Something has to hold a small belt pulley on its motor shaft and keep the belt from running off the free end.

Measure from the motor's flange face along the shaft. The shaft is Ø8 and ends at 25 mm, with an M3 thread 7.2 mm deep in its end. The pulley is keyed to it, has 20 teeth, Ø18.3 over the tips, and reaches from 6 to 17 mm; behind it is a fixed flange on the shaft's shoulder. The belt is 9 mm wide, and its back runs at Ø20.9. The floor of the housing is 57.8 mm from the motor's face.

The shaft reverses all day at up to 3,840 rpm. The key takes the torque, so this part only clamps and guides. One per robot, 1,200 robots a year.

The shaft sticks out 8 mm beyond the pulley, so a plain washer under the end screw would never touch the pulley. The part becomes a cup that goes over the shaft's end, with the belt flange as its rim.

The bore is Ø8.2 and 8.5 deep. That is 0.5 mm more than the shaft's projection, so the M3 screw pulls on the pulley and not on the shaft's end. The floor is 3 mm thick, which makes the cap 11.5 mm long; an M3 × 10 screw then gets 6.5 mm into the shaft.

The rim is Ø22 and 1.2 mm thick, 0.6 mm higher than the belt's back, with a chamfer on the belt's side. The boss is Ø14. I turn it from 6061 bar, the boss first; the metal is light on a shaft that keeps reversing.

The part in OpenSCAD (millimetres):

```openscad
// Roll pulley cap. z = 0 is the rim's face on the pulley, 17 mm from the motor's flange face; z runs toward the shaft's free end.

$fn = 96;

CLEAR_3 = 3.4;
LEAD_IN = 0.5;
NIP = 0.5;  // the bore is this much deeper than the shaft's projection, so that the end screw clamps the pulley

// FRAME_40
shaft = 8;
reach = 25;
shoulder = 3;

FIRST_BELT_WIDTH = 9;
BELT_PLAY = 2;
FLANGE_T = 1.2;
CAP_FLOOR = 3;

// ROLL_FLANGE
flange_d = 22;
flange_h = 3;

FIRST_H = FIRST_BELT_WIDTH + BELT_PLAY;
cap_height = reach - shoulder - flange_h - FIRST_H + NIP + CAP_FLOOR;

// The other flange, drawn against the pulley by the screw in the shaft's end.
module cap_profile() {
    hole = shaft / 2 + 0.1;
    top = cap_height;
    screw = CLEAR_3 / 2;
    boss = shaft / 2 + 3;
    rim = flange_d / 2;
    hole_chamfer = 0.3;
    rim_chamfer = 0.4;

    polygon([
        [hole, hole_chamfer],
        [hole + hole_chamfer, 0],
        [rim - rim_chamfer, 0],
        [rim, rim_chamfer],
        [rim, FLANGE_T],
        [boss, FLANGE_T],
        [boss, top - LEAD_IN],
        [boss - LEAD_IN, top],
        [screw, top],
        [screw, top - CAP_FLOOR],
        [hole, top - CAP_FLOOR]
    ]);
}

rotate_extrude()
    cap_profile();
```
